This is the left side member of a rover's rectangular deck frame. It also carries the handle by which the whole rover, 9 kg, is lifted. Count lengths from its middle, rearward positive, and heights down from the frame's top.

- It closes the frame between the outer faces of the front and rear members, 195 mm apart.
- Corner cleats lie against its inner side. Each takes one 3 mm rivet, at -85.5 and +85.5, 11 mm down.
- The handle's foot bolts flat to its outer side with an M5 at +52.5 and an M4 at +70.5, both 11 mm down. The foot's top stands 2 mm below the frame's top.
- The handle's stem passes upright outside, with its near side 20 mm out from the ends of the front and rear members, against which this part lies.
- Jerks double the lifting load, to about 180 N.
- A 1.5 mm stay lies flat across this part's rear end and ties the handle's foot to the rear member. It takes the sideways moment of lifting, since the handle stands outside the frame.

One a year; no welding.

Drawn angle, 19 x 19 x 2 mm, only needs sawing to 195 mm and drilling in a jig, which suits a single riveted frame. The ends are square, since the cleats make the corners.

The useful choice is which way the angle faces. One leg hangs down and takes the cleats on its inside and the handle's foot on its outside. The other leg points outward, over the foot. Its 2 mm thickness just fills the room above the foot, so when the rover is lifted the foot pushes up under this leg, and the bolts need not carry the 180 N alone. At 19 mm wide it ends 1 mm short of the stem.

All four holes lie on one line, 11 mm below the top: 3.1 mm for the rivets, 5.5 and 4.5 mm for the bolts.

CAD program (CadQuery, mm):

```python
"""Left edging, drawn upside down: x runs rearward from its middle, y outward from its inner side, and z down from the frame's top."""

import cadquery as cq

m4_clear = 4.5
m5_clear = 5.5
rivet_hole = 3.1
angle_leg, angle_t = 19, 2
deck_front = 6
deck_rear = 201
frame_top = 152
rivet_h = 141
cleat_hole = 10
handle_v = 156
tail_bolt_y = 18


def angle_bar(length, holes):
    part = (
        cq.Workplane("YZ")
        .polyline([(0, 0), (angle_leg, 0), (angle_leg, angle_t), (angle_t, angle_t), (angle_t, angle_leg), (0, angle_leg)])
        .close()
        .extrude(length / 2, both=True)
    )
    for x, z, d in holes:
        part = part.cut(cq.Workplane("XZ").center(x, z).circle(d / 2).extrude(angle_t, both=True))
    return part


deck_length, deck_middle, rivet_drop = deck_rear - deck_front, (deck_front + deck_rear) / 2, frame_top - rivet_h
cleat_v = deck_length / 2 - angle_t - cleat_hole

result = angle_bar(
    deck_length,
    [
        (-cleat_v, rivet_drop, rivet_hole),
        (cleat_v, rivet_drop, rivet_hole),
        (handle_v - deck_middle, rivet_drop, m5_clear),
        (handle_v + tail_bolt_y - deck_middle, rivet_drop, m4_clear),
    ],
)
```
